Design the piece that spreads a strap's pull round the forearm, just below the elbow, in a powered brace.
- It screws to the flat underside of a plastic carrier 34 mm wide and 34 mm long. x runs across the arm toward its front and y along it, from the carrier's middle. Two countersunk 2.2 mm screws with 4.4 mm heads come from the arm's side at (-14.1, 11) and (14.1, -11).
- Against its inner side lies a foam pad 4 mm thick, held by hook tape, so no head may stand proud.
- The pad's back is flat over the carrier's width, then curves away with a radius of 31 mm at the rear and 28 mm in front.
- A 25 mm strap runs over the outside with up to 100 N.
- Sweat and frequent wiping. Ten a year.

Without a stiff shell, the strap would pull the pad's edges into the arm beside the carrier. A strip of 1.5 mm 5052-H32 is enough: it resists sweat, rolls cold without cracking at these radii, and is anodised.

It is laser cut flat and then rolled, so it curves in one direction only. The middle 34 mm stay flat against the carrier. Each end follows the pad's back, 31 mm radius at the rear and 28 in front, through 60 degrees. Beyond that the strap and the soft pad close round the arm by themselves.

The width is 30 mm, which gives the strap 2.5 mm of margin on each side. The two screws sit diagonally, so that the wing cannot turn. Their countersinks are 0.95 mm deep and leave 0.55 mm of straight hole under flush heads.

The wing's four corners stand bare beside the strap, where square ones could scratch the wearer or the hand that wipes them. They are rounded to 2.5 mm, which leaves each end straight over the strap's 25 mm. The strap bends over both ends under its pull, and sharp edges would chafe it. So all outer edges are broken by 0.3 mm on the flat blank, before it is rolled and anodised. A note on the drawing asks for this; the program leaves the edges plain.

The part in build123d (millimetres):

```python
"""Forearm inner wing. The carrier's underside is at z = -6.3, the arm lies toward -z, and +y points to the elbow."""

import math
from build123d import *

SPINE_W = 34
SPINE_BOTTOM = -6.3
NARROW_STRAP = 25
WING_SCREW_X = 14.1
WING_SCREW_Y = 11
WING_HOLE = 2.5
WING_SINK = 4.4
FORE_INNER = (NARROW_STRAP, (2.5, 7.5), 31, 28, 47, 54, -2)
WING_T, WING_ANGLE, WING_MARGIN = 1.5, 60, 2.5
CUT = Mode.SUBTRACT
FLIP = Rot(180, 0, 0)


def polar(radius, angle):
    return radius * math.cos(math.radians(angle)), radius * math.sin(math.radians(angle))


def turned(*corners):
    """A solid of revolution about z, from the corners (diameter, z) of its section."""
    with BuildPart(mode=Mode.PRIVATE) as solid:
        with BuildSketch(Plane.XZ):
            with BuildLine():
                Polyline(*[(d / 2, z) for d, z in corners], close=True)
            make_face()
        revolve(axis=Axis.Z)
    return solid.part


def countersunk(d, head, depth):
    """A clearance hole with a 90 degree countersink, down from z = 0."""
    return turned((0, 0), (head, 0), (d, (d - head) / 2), (d, -depth), (0, -depth))


def wing_screws(middle):
    return [(-WING_SCREW_X, middle + WING_SCREW_Y), (WING_SCREW_X, middle - WING_SCREW_Y)]


def legs(circles, first, last):
    """Each bend of a band as (x, z, radius, heading before, heading after); it turns by first and last degrees on the end circles."""
    headings = []
    for (ax, az, ar), (bx, bz, br) in zip(circles, circles[1:]):
        headings.append(math.degrees(math.atan2(bz - az, bx - ax) + math.asin((ar - br) / math.hypot(bx - ax, bz - az))))
    headings = [headings[0] - math.copysign(first, circles[0][2]), *headings, headings[-1] + math.copysign(last, circles[-1][2])]
    return [(x, z, r, a, a + ((b - a) % 360 if r > 0 else -((a - b) % 360))) for (x, z, r), a, b in zip(circles, headings, headings[1:])]


def on_bend(bend, heading, out=0):
    """The point of a bend at that heading, out to the right of the band's middle."""
    x, z = polar(bend[2] + out, heading - 90)
    return bend[0] + x, bend[1] + z


def band(bends, thickness, width):
    with BuildPart() as strip:
        with BuildSketch(Plane.XZ):
            with BuildLine():
                for out in (thickness / 2, -thickness / 2):
                    for bend in bends:
                        ThreePointArc(*[on_bend(bend, heading, out) for heading in (bend[3], (bend[3] + bend[4]) / 2, bend[4])])
                    for before, after in zip(bends, bends[1:]):
                        Line(on_bend(before, before[4], out), on_bend(after, after[3], out))
                for bend, heading in ((bends[0], bends[0][3]), (bends[-1], bends[-1][4])):
                    Line(on_bend(bend, heading, thickness / 2), on_bend(bend, heading, -thickness / 2))
            make_face()
        extrude(amount=width / 2, both=True)
    return strip.part


def cuff_circles(cuff, out):
    """Rear shoulder, inner side and front shoulder of a cuff, out beyond the pad's back."""
    _, _, rear, front, inner, depth, shift = cuff
    top = SPINE_BOTTOM - WING_T
    return (-SPINE_W / 2, top - rear, rear + out), (shift, top - depth, inner + out), (SPINE_W / 2, top - front, front + out)


def wing_bends(cuff):
    rear, _, front = cuff_circles(cuff, WING_T / 2)
    return legs([front, rear], WING_ANGLE, WING_ANGLE)


cuff = FORE_INNER

with BuildPart() as plate:
    add(band(wing_bends(cuff), WING_T, cuff[0] + 2 * WING_MARGIN))
    # Round corners, which leave each end straight over the strap. All outer edges are broken by 0.3 on the flat blank, which isn't drawn
    fillet([e for e in plate.edges() if e.length < 2 * WING_T], WING_MARGIN)
    with Locations(*[Pos(x, y, SPINE_BOTTOM - WING_T) * FLIP for x, y in wing_screws(0)]):
        add(countersunk(WING_HOLE, WING_SINK, WING_T), mode=CUT)

result = plate.part
```
